- Sweeps dirt off rail and screw ahead of a moving carriage, at its motor end, at up to 500 mm/s. It runs in grease.
- Datum: sole of the rail (z = 0), its middle (y = 0).
- Rail channel: walls at y = ±32 up to z = 35, floor at z = 12 with flush bolt heads. Ball grooves for 4.77 mm across, centred at y = ±31.5, z = 23. A relief 1 mm wide runs along each groove's root, out to y = ±34.3.
- Screw: 16 mm, lead 8 mm, axis at z = 31, groove root 13.3 mm. It turns at up to 3750 rpm, so its surface passes the bore at 3.1 m/s. The groove stays still relative to the carriage; here it lies 236 degrees round from +y, counted toward up.
- Clamped between an end cap and a steel plate, whose edge lies at y = ±29.65 and whose bore is 20.7 mm. The cap's four bosses, 7 mm across and 0.5 high, stand at y = ±24.5, z = 30.5 and y = ±18.5, z = 17.
- Bumpers, 10 mm across, sit on the cap at y = ±17.5, z = 39.
- In an overrun two 5.5 mm screw heads enter at y = ±24, z = 22.5.
- 6,000 a year.

A wiper needs a soft edge that touches everywhere and drags little. I cut it from 0.5 mm NBR sheet with a machined steel die, held to ±0.1 mm; NBR stands grease. A steel-rule die strays by 0.25 mm or more, which could use up the lips' 0.15 mm bite, and the narrowest webs are only 1 mm wide. The sheet is as thick as the cap's bosses are high, so the clamp force passes through them and not through the rubber.

The outline reaches 0.15 mm into both walls, and a round tongue on each side does the same in the ball groove. A round tongue alone stays about 0.3 mm off the floor of the groove's relief, and dirt gets past there to the balls. So each tongue has a tip 1.3 mm wide that ends at y = ±34.45: 0.15 mm of bite on the relief's floor and on both its sides. The bore is 15.7 mm, for the same bite on the screw. Sides and bore stand 2.5 mm free of the plate, so the lips can fold.

Where the screw's groove passes, the bore's edge must sweep the groove and still let spent grease out. A flat can't follow it: with 8 mm lead the groove takes up 144 degrees of the screw's cross-section, and a flat 7 mm from the axis stands 0.3 mm clear at the root and 1 mm at its ends, so dirt gets through to the nut. So the edge there is an arc of 8.1 mm radius, centred 1.6 mm from the axis on the side away from the groove. It bites at least 0.15 mm all the way across, and about 0.5 mm at the groove's edges. Spent grease lifts the lip to get out. The bottom edge runs 0.5 mm above the floor and passes over the bolt heads.

Two 13 mm notches clear the bumpers, and two 6.5 mm holes the screw heads.

The part in build123d (millimetres):

```python
"""Wiper. Thin lips sweep the channel's walls, both raceways and the screw, and pass over the bolt heads in the floor.

Drawn flat: the sketch's x is the brief's y, its y is the brief's z, and its z runs along the screw away from the motor, from the sheet's middle.
"""

from build123d import *

SIDES = (1, -1)
SCREW_D, LEAD = 16, 8
RAIL_H = 35
RAIL_FLOOR = 12
CHANNEL_W = 64
CHANNEL_R = 2
AXIS_Z = 31
RACE_Y = 31.5
RACE_Z = 23
RACE_GAUGE = 4.77
RACE_DEPTH, RACE_RELIEF = 2.8, 1  # the relief's floor, from the middle of the ball groove, and its width
STOP_SCREWS = [(s * 24, 22.5) for s in SIDES]
STOP_HEAD_WAY_D = 6.5
CARRIAGE_L = 76
CARRIAGE_W = 62
CARRIAGE_BOTTOM = 13
CARRIAGE_TOP = 46
TOP_RELIEF = 0.5
NUT_RETURN_ANGLE = -45
CIRCUIT_TURNS = 6  # of the balls in the carriage's nut, from their return hole round to it again
TRACK_MIDDLE = (NUT_RETURN_ANGLE + 180 * CIRCUIT_TURNS) % 360  # where the ball track lies at the carriage's middle
CAP_T = 11.5
CAP_TOP = CARRIAGE_TOP - TOP_RELIEF
BOSS_D = 7  # the screws clamp plate and cap on bosses that pass through the wiper: 400 N each at 0.2 N m, 13 MPa
PORTS = [(s * 17.5, 39) for s in SIDES]
CAP_SCREWS = [(s * y, z) for y, z in ((24.5, 30.5), (18.5, 17)) for s in SIDES]
WIPER_T, LIP_L, WIPER_BITE = 0.5, 2.5, 0.15  # the thin lips stand clear of the plate; drawn free, they fold outward on rail and screw
NOTCH_W = 13
GROOVE_ARC_R, GROOVE_ARC_BACK = 8.1, 1.6  # the edge in the screw's groove; its centre lies behind the axis
WIPER_BOTTOM = RAIL_FLOOR + 0.5
WIPER_X = CARRIAGE_L / 2 + CAP_T + WIPER_T / 2
WIPER_Y = CHANNEL_W / 2 + WIPER_BITE
WIPER_BORE = SCREW_D - 2 * WIPER_BITE


def mirrored(half):
    """A whole section from its +y half; corners are (y, z, radius), from the bottom up."""
    return half + [(-y, z, r) for y, z, r in reversed(half)]


WIPER_SECTION, WIPER_PLATE_SECTION = (
    mirrored([(y, bottom, CHANNEL_R), (y, RAIL_H - 2, 0), (CARRIAGE_W / 2, RAIL_H, 0), (CARRIAGE_W / 2, CAP_TOP, 1)])
    for y, bottom in ((WIPER_Y, WIPER_BOTTOM), (WIPER_Y - LIP_L, CARRIAGE_BOTTOM)))


def outline(corners):
    """A polygon with rounded corners."""
    with BuildSketch() as sketch:
        Polygon(*[c[:2] for c in corners], align=None)
        for u, v, r in corners:
            if r:
                fillet(sketch.vertices().sort_by_distance((u, v, 0))[0], r)
    return sketch.sketch


def wiper_face(section, screw_way, fixing_d, head_ways=STOP_SCREWS):
    """An outline with the holes and notches that wiper and plate share."""
    with BuildSketch() as sketch:
        add(outline(section))
        for d, places in ((screw_way, [(0, AXIS_Z)]), (fixing_d, CAP_SCREWS), (STOP_HEAD_WAY_D, head_ways)):
            for place in places:
                with Locations(place):
                    Circle(d / 2, mode=Mode.SUBTRACT)
        for y, z in PORTS:
            SlotCenterPoint((y, CAP_TOP), (y, z), NOTCH_W, mode=Mode.SUBTRACT)
    return sketch.sketch


x = -WIPER_X  # the wiper's place along the screw, from the carriage's middle
head_ways = STOP_SCREWS

with BuildSketch() as groove_lip:  # the rubber inside the plate's bore, with the screw's groove toward +x
    Circle(WIPER_BORE / 2 + LIP_L)
    with Locations((-GROOVE_ARC_BACK, 0)):
        Circle(GROOVE_ARC_R, mode=Mode.SUBTRACT)

with BuildPart() as part:
    with BuildSketch():
        add(wiper_face(WIPER_SECTION, WIPER_BORE, BOSS_D, head_ways))
        with Locations(*[(s * RACE_Y, RACE_Z) for s in SIDES]):
            Circle(RACE_GAUGE / 2 + WIPER_BITE)
            Rectangle(2 * (RACE_DEPTH + WIPER_BITE), RACE_RELIEF + 2 * WIPER_BITE)  # the tip that sweeps the relief
        # An arc sweeps the ball track; spent grease lifts it to get out
        with Locations(Location((0, AXIS_Z, 0), TRACK_MIDDLE + 360 * x / LEAD)):
            add(groove_lip.sketch)
    extrude(amount=WIPER_T / 2, both=True)

result = part.part
```
